- A linear module can take its gearbox on either side. This part closes the opening on the side without one, against fingers and dust.
- Opening: a round pilot bore in aluminium, 48 mm in diameter and 5 mm deep. At its floor is a groove, 49.2 mm in diameter and 1.85 mm wide.
- The floor is a shoulder; inside it a 42 mm bore goes on, and a turning shaft ends 9.5 mm behind the floor.
- The outside face should be flush with the housing.
- Fitted by hand, and removable if the gearbox changes sides.
- Indoors, 5 to 50 °C.
- 1,500 a year.

The groove at the bore's floor invites a snap fit, and a soft part can snap in without slots or separate fingers. So this is a TPE moulding, 48 mm in diameter and 5 mm thick, which rests on the shoulder and ends flush.

One ring barb runs round it, 0.4 mm high. At 48.8 mm it must be squeezed to pass the bore, then opens in the groove with 0.2 mm to spare all round. Its leading side is slim. Its back slopes at 45 degrees, so the cap can be prised out again.

The inside is hollowed from behind, leaving 1.5 mm in the face and at the rim. A solid disc would be too stiff at the barb and would sink as it cools. The hollow has 2 degrees of draft, and the mould parts at the barb's crest. The cap stays well clear of the shaft, as nothing reaches past the shoulder.

The part in FreeCAD (millimetres):

```python
"""Flange cap."""

from math import radians, tan

import FreeCAD as App
import Part
from FreeCAD import Vector

CHAMFER = 0.5
PILOT_D = 48
PILOT_H = 5
CAP_GROOVE_W = 1.85
SOFT_WALL, BARB, BARB_LEAD = 1.5, 0.4, 30  # wall, barb's height, and its leading side's angle to the axis


def barbed(shank, d, z):
    """A shank with one ring barb, whose crest is at height z; its back lets go at 45 degrees."""
    lead = BARB / tan(radians(BARB_LEAD))
    back = Part.makeCone(d / 2 + BARB, d / 2, BARB, Vector(0, 0, z))
    front = Part.makeCone(d / 2, d / 2 + BARB, lead, Vector(0, 0, z - lead))
    return shank.multiFuse([back, front]).removeSplitter()


cap = Part.makeCylinder(PILOT_D / 2, PILOT_H, Vector(0, 0, -PILOT_H))
bottom = [e for e in cap.Edges if abs(e.CenterOfMass.z + PILOT_H) < 1e-4]
cap = cap.makeChamfer(CHAMFER, bottom)
cap = barbed(cap, PILOT_D, CAP_GROOVE_W - PILOT_H - BARB)

pocket_r = PILOT_D / 2 - SOFT_WALL
pocket_h = PILOT_H - SOFT_WALL
pocket = Part.makeCone(pocket_r, pocket_r - pocket_h * tan(radians(2)), pocket_h, Vector(0, 0, -PILOT_H))

result = cap.cut(pocket)
Part.show(result)
```
